- Carries a prosthetic thumb on the shaft that swings it across the palm.
- Datum: the thumb's first joint pin along z; x points to the thumb's tip.
- Swing shaft: 4.98 mm, along y at x = -22, with a flat facing +z. Neighbouring parts leave y = -5.3 to 5.1 free within 8.5 mm of its axis. From there out to 10.5 mm, one of them begins at y = 8.3.
- A 2 x 8 mm stop pin must project 3 mm toward -y, 7 mm from the shaft's axis toward the thumb.
- The next link's fork has inner faces at z = -6 and 4.5. Below y = -4.6, with the joint straight, they close in to z = -2.6 and 2.6. It needs shoulders 5 mm from the pin as stops.
- In the joint: a pressed bush (4.03 mm), a pulley (14.2 mm across, 2.1 wide), a ring magnet at +z (6.6 mm D-bore) and a spring at -z with an 8 mm leg.
- The cable leaves the pulley toward -x and -y, at 68 degrees to x, in a 1.6 mm sheath.
- Peaks: 60 N cable pull, 0.2 N m swing torque. Ten a year.

One piece has to hold two axes square to each other, so it is milled from 16 mm round 7075 bar, with flats 15 mm apart.

The hub is 10 mm long, which leaves 0.3 and 0.1 mm to the neighbouring parts. Its 5 mm reamed bore has 2.5 mm of metal at the end over the middle 4 mm of its length. The hub's 3 mm corner radii thin this to nothing at both mouths, and the sharp edge there must be deburred. An M3 set screw enters from +z on to the shaft's flat, so the carrier itself needs no pressing. To take the thumb off, the bearing on the shaft's -y end, which is set there in retaining compound, must come off first. The stop pin sits in a 1.98 mm hole.

At the joint a 4.2 mm tongue has a 2.2 mm slot for the pulley. That leaves cheeks of only 1 mm, so 6.5 mm bosses on both sides lengthen the bush's seat. The bosses also carry spring and magnet, and a flat on one stops the magnet from turning. A groove takes the spring's leg.

The sheath ends in a 1.7 mm seat drilled on the cable's own line, so the cable reaches the pulley without a bend.

CAD program (OpenSCAD, mm):

```openscad
// Thumb carrier.

$fn = 96;
eps = 0.01;

DOWEL_PRESS = 1.98;
EDGE = 0.3;  // lead-in chamfers

FINGER_R = 8;
FINGER_FLAT = 7.5;  // both sides are flat
PULLEY_R = 6.5;  // to the tendon's centre
TONGUE_R = 7.5;
STOP = 5;  // pin to the shoulder, which stops the fork at 0 and 90 degrees
FORK_DEPTH = 8.5;
CHEEK = 2.1;
// bosses carry spring and magnet; the flat clocks the magnet
BOSS_D = 6.5;
BOSS_Z = [-5.6, 4.1];
BOSS_FLAT = 2.75;
BUSH_D = 4;
PULLEY_SLOT = 2.2;
PULLEY_ROOM = 1.2;
CORNER = 1.5;  // inside corners that a cutter leaves
SPRING_WIRE = 0.6;
SPRING_R = 4.3;
SPRING_SEAT = SPRING_R + SPRING_WIRE / 2;
LEG_GROOVE = [9.2, 1.7];  // length from the pin, width
SHEATH_SEAT = 1.7;
TENDON_HOLE = 1;
THUMB_EXIT = 68;
SHEATH_REACH = 13.6;  // along the tendon, from where it leaves the pulley to where the seat's drill starts, outside the metal
THUMB_REACH = 22;  // opposition axis to the thumb's first pin
HUB_HALF = 5;  // the carrier's hub
HUB_END = 9.5;
STOP_PIN = [7, 8, 5];  // it stops the opposition: radius, length, depth in the hub
BEARING = [5, 8, 2];  // MR85

function unit(v) = v / norm(v);

// The points of a right-angled corner p between a and b, rounded if it has a radius.
function corner(a, p, b) =
    let (at = [p[0], p[1]])
    len(p) < 3 ? [at] :
    let (
        r = p[2],
        u = unit([a[0], a[1]] - at),
        v = unit([b[0], b[1]] - at),
        steps = $fn / 4
    )
    [for (i = [0:steps])
        let (t = 90 * i / steps)
        at + r * (u + v - v * cos(t) - u * sin(t))];

// An area from [x, y] or [x, y, radius] corners.
module outline(corners) {
    n = len(corners);
    polygon([for (i = [0:n - 1])
        each corner(corners[(i + n - 1) % n], corners[i], corners[(i + 1) % n])]);
}

// A box between pairs of coordinates.
module slab(x, y, z) {
    translate([x[0], y[0], z[0]])
        cube([x[1] - x[0], y[1] - y[0], z[1] - z[0]]);
}

// A hole up along z from its mouth at the origin.
module bore(d, depth, lead = 0) {
    translate([0, 0, -eps])
        cylinder(d = d, h = depth + eps);
    if (lead > 0)
        translate([0, 0, -eps])
            cylinder(r1 = d / 2 + lead + eps, r2 = d / 2, h = lead + eps);
}

module sheath_seat(angle) {
    rotate([0, 0, angle])
        translate([-SHEATH_REACH, PULLEY_R, 0])
            rotate([0, 90, 0]) {
                bore(SHEATH_SEAT, 5);
                bore(TENDON_HOLE, SHEATH_REACH - 3);
            }
}

module carrier_holes() {
    translate([-THUMB_REACH, HUB_HALF, 0])
        rotate([90, 0, 0])
            bore(BEARING[0], 2 * HUB_HALF + eps, EDGE);
    translate([-THUMB_REACH, 0, FINGER_FLAT])
        rotate([180, 0, 0])
            bore(3, 6);
    translate([STOP_PIN[0] - THUMB_REACH, -HUB_HALF, 0])
        rotate([-90, 0, 0])
            bore(DOWEL_PRESS, STOP_PIN[2] + 1);
    sheath_seat(THUMB_EXIT);
}

// Side view of the tongue, whose pin lies at the origin.
tongue_end = [
    [-STOP, -10],
    [-STOP, -TONGUE_R, CORNER],
    [TONGUE_R, -TONGUE_R, TONGUE_R - 0.01],
    [TONGUE_R, TONGUE_R, TONGUE_R - 0.01],
    [-FORK_DEPTH, TONGUE_R, CORNER],
    [-FORK_DEPTH, 10]
];

module leg_groove() {
    length = LEG_GROOVE[0];
    width = LEG_GROOVE[1];
    y = -SPRING_SEAT;
    outline([[0, y], [0, y + width], [-length, y + width, 0.8], [-length, y, 0.8]]);
}

module round_bar(x0, x1) {
    translate([x0, 0, 0])
        rotate([0, 90, 0])
            cylinder(r = FINGER_R, h = x1 - x0);
}

// Room for the fork on both sides, the pulley's slot, the groove for the spring's leg and the bush's hole.
module tongue_cuts() {
    difference() {
        for (side = [0, 1])
            mirror([0, 0, side])
                slab([-STOP, 10], [-10, 10], [CHEEK, 10]);
        translate([0, 0, BOSS_Z[0]])
            cylinder(d = BOSS_D, h = BOSS_Z[1] - BOSS_Z[0]);
    }
    slab([-BOSS_D / 2, BOSS_D / 2], [BOSS_FLAT, BOSS_D], [CHEEK, FINGER_FLAT]);

    mirror([0, 0, 1])
        translate([0, 0, CHEEK])
            linear_extrude(7)
                leg_groove();

    slab([-PULLEY_R - PULLEY_ROOM, 10], [-10, 10], [-PULLEY_SLOT / 2, PULLEY_SLOT / 2]);

    translate([0, 0, BOSS_Z[1]])
        rotate([180, 0, 0])
            bore(BUSH_D, BOSS_Z[1] - BOSS_Z[0] + eps, EDGE);
}

carrier_side = [
    [-THUMB_REACH - HUB_HALF, -HUB_HALF, 3],
    [HUB_END - THUMB_REACH, -HUB_HALF, CORNER],
    [HUB_END - THUMB_REACH, -10],
    each tongue_end,
    [HUB_END - THUMB_REACH, 10],
    [HUB_END - THUMB_REACH, HUB_HALF, CORNER],
    [-THUMB_REACH - HUB_HALF, HUB_HALF, 3]
];

module carrier() {
    difference() {
        intersection() {
            round_bar(-THUMB_REACH - HUB_HALF - 1, TONGUE_R + 1);
            translate([0, 0, -FINGER_FLAT])
                linear_extrude(2 * FINGER_FLAT)
                    outline(carrier_side);
        }
        tongue_cuts();
        carrier_holes();
    }
}

carrier();
```
